- The long middle stretch of the innermost of three nested shafts, which turns a paint gun from a motor over a metre away.
- A turned journal, made to suit, is welded to each end. The journals' shoulders stand 1,193.5 mm apart.
- The shaft slides in through bores of 27.5 mm and runs inside a 41 mm tube.
- Torque: 12 N m rated, 20 N m peak, both ways. It may wind up half a degree at the rated torque.
- Speed: up to about 200 rpm, in a dry, closed forearm whose weight loads the robot's shoulder.
- One per robot, 300 robots a year.

Wind-up settles this piece, not strength. The 27.5 mm bores allow 26 mm outside, with 0.75 mm to spare all round. With a 2.5 mm wall the polar moment is π/32 × (26⁴ − 21⁴) = 25,800 mm⁴. Over 1,193.5 mm that gives about 1,730 N m/rad, so 12 N m winds it up 0.4 degrees. Stress at 20 N m is only 10 MPa.

A solid bar would cut the wind-up by some 40 %, but it weighs 5 kg where the tube weighs 1.7.

So it is a length of precision steel tube, sawn square. S355 because both ends are welded. It needs no machining of its own: the journals' plugs centre in the bore, and the finished shaft is straightened after welding. The weld beads are dressed flush first: there is only 0.75 mm for them in the 27.5 mm bores. Oil keeps rust off inside the forearm.

CAD program (CadQuery, mm):

```python
"""Inner tube."""

import cadquery as cq

FORE = 1510

HUB, SHIM = 12, 0.5                        # a mitre gear's length, and the shim behind it
GEAR_SEAT = HUB + SHIM
ROOT_REAR = 282
B6903_WIDE = 7
PRELOAD_GAP = 2

TEETH = 21                                 # module 2: the pitch radius is the number of teeth
MITRE_WEB = 3
TIP = TEETH - MITRE_WEB                    # from the apex to a gear's outer face
D, WALL = 26, 2.5                          # J6
ABUTMENT = (4, 3)
JOURNAL_COLLAR = 6
SHAFT_LONG = FORE - TIP - (ROOT_REAR - GEAR_SEAT - (HUB + PRELOAD_GAP) * 2)
TUBE_START = GEAR_SEAT + B6903_WIDE + ABUTMENT[1] + JOURNAL_COLLAR

result = (
    cq.Workplane("XY")
    .circle(D / 2)
    .circle(D / 2 - WALL)
    .extrude(SHAFT_LONG - 2 * TUBE_START)
)
```
